- Blade of a centrifugal fan wheel; seven in a wheel and two wheels in a unit, so 28,000 a year.
- It stands between a flat disc, 2 thick, and a shroud, 1.5 thick, whose facing sides are 90 apart. Both are 480 across and of weldable aluminium. The shroud is flat only from radius 189 outward; inside that it curves away from the disc toward its mouth, by about 9 at radius 172.
- Datum: the wheel's axis. For each blade, disc and shroud both have two 5.5 holes, at radii 196.9 and 226.1, with 62.7 between them. Nothing else centres the shroud on the disc.
- The air enters through a mouth of radius 169.
- Top speed 1,350 rpm, with 5.3 N m on the whole wheel.
- Outdoor air from -30 to +55 °C, with fine dust.

The blade has to carry itself at speed and also line up disc and shroud. It is a strip of 1.5 mm 5052 aluminium, 90 wide, rolled to a radius of 300 over 28°. That makes it 147 long, from radius 172, just outside the mouth, to 236, inside the rim.

Each long edge has two tabs, 5.2 wide and 1.5 high. Their diagonal is 5.45, so they fit the 5.5 holes closely and centre the shroud. They end flush in the shroud and 0.5 below the disc's far face, where plug welds fill the holes.

A blade weighs about 53 g. At 1,350 rpm it pulls outward with 0.053 x 0.199 x 141² = 210 N. The inner two tabs stand near its centre of mass and take four fifths of that: 86 N on 7.9 mm² each, or 11 MPa, even without the stitch welds between them. The torque adds only about 4 N.

Bending is worse. Welded only at the tabs and between them, the 63 mm of blade inside the inner tabs would overhang, and pull with 83 N at a lever of 29 mm. That would make 2,430 N mm, or 72 MPa in a section of 90 x 1.5. 5052-H32 yields at about 160 MPa, but beside a weld at only about 65. So each blade has two more short stitches, one to the disc and one to the shroud, from the inner tabs in to radius 190, where the shroud is still flat. Then only 47 mm overhang, and pull with 61 N at a lever of 21.7 mm. That makes 1,320 N mm, or 39 MPa. A stitch to the disc alone would leave the shroud's edge near 72 MPa.

At 28,000 a year, blanking and rolling in a press is the cheapest way.

The model, in CadQuery:

```python
"""Wheel vane. Its tabs stand in holes of disc and shroud, which centres the one on the other; they are plug welded, with short stitches between.
Two more stitches, one to the disc and one to the shroud, run from the inner tabs in to radius 190 and carry the inner end.
The origin is the centre of the blade's curve, halfway between disc and shroud. The wheel's axis is parallel to z, at x 138.1 and y -58.6."""

import cadquery as cq

T = 1.5
WHEEL_FRONT = 70
WHEEL_BACK = 160
VANE_R = 300
VANE_ARC = 28
VANE_TABS = (12, 24)
VANE_TAB = 1


width = WHEEL_BACK - WHEEL_FRONT
vane = cq.Workplane("XZ").moveTo(VANE_R, 0).rect(T, width).revolve(VANE_ARC, (0, 0, 0), (0, 1, 0))
tab = cq.Workplane("XZ").moveTo(VANE_R, 0).rect(T, width + 2 * T).revolve(VANE_TAB, (0, 0, 0), (0, 1, 0))
for angle in VANE_TABS:
    vane = vane.union(tab.rotate((0, 0, 0), (0, 0, 1), angle - VANE_TAB / 2))

result = vane
```
